Two of these lie across a drone's battery tray, one at each end of the battery. They stop it from sliding and stiffen the tray.

- The tray's floor is 2 mm aluminium sheet, 200 mm across and 210 mm along. It is slotted; on the centre line three slots, each 24 mm long, leave 138 mm of the 210.
- Screws, M3 × 10, come up through the floor, 99.5 mm from the tray's middle, at 30 and 92 mm to each side of the centre line.
- The battery is 190 mm long and centred. Its edges are rounded at 6 mm, and its handle and lead overhang one end, from 8.7 mm above the floor.
- A hard landing bends the tray across its width with 8 N m, and can push the battery against one bar with 84 N.
- Outdoors, wet.
- 10,000 a year.

The battery sets the height. Below 6 mm a bar would meet only the rounded edge, which could ride up over it; above 8.7 mm it would foul the handle or the lead. An 8 mm square bar fits between the two. On the given screw line its inner face stands 95.5 mm from the middle, so the battery has 0.5 mm at each end.

The same bar stiffens the tray. On the centre line, where the slots leave 138 mm of sheet, the floor alone has a second moment of 92 mm⁴; two bars add 683 mm⁴. If they took the whole 8 N m, the stress at the inner screw holes would be 75 MPa, far below the yield of 6061-T6.

Each bar is sawn 200 mm long, the tray's full width. Four M3 holes are drilled and tapped right through in a jig; the screws end flush with the top. Tumbling takes off the burrs, and the bar is anodised.

The model, in build123d:

```python
"""Crossbar, centred on the origin. X runs across the tray, whose floor lies at Z = -4."""

import math
from build123d import *

TRAY_W = 200
CROSSBAR = 8
CROSSBAR_SCREWS = (-92, -30, 30, 92)


def tan(angle):
    return math.tan(math.radians(angle))


def rounds(points, d, start, end, draft=0, mode=Mode.ADD, plane=Plane.XY):
    """Round bosses, d across at start and narrowing toward end."""
    narrow = d / 2 - abs(end - start) * tan(draft)
    axes = [Plane(plane.from_local_coords((x, y, start)), z_dir=plane.z_dir * (end - start)) for x, y in points]
    add([Solid.make_cone(d / 2, narrow, abs(end - start), axis) if draft else Solid.make_cylinder(d / 2, abs(end - start), axis) for axis in axes], mode=mode)


def holes(points, d, start, end, draft=0, plane=Plane.XY):
    rounds(points, d, start, end, draft, Mode.SUBTRACT, plane)


with BuildPart() as bar:
    Box(TRAY_W, CROSSBAR, CROSSBAR)
    holes([(x, 0) for x in CROSSBAR_SCREWS], 3, -CROSSBAR, CROSSBAR)

result = bar.part
```
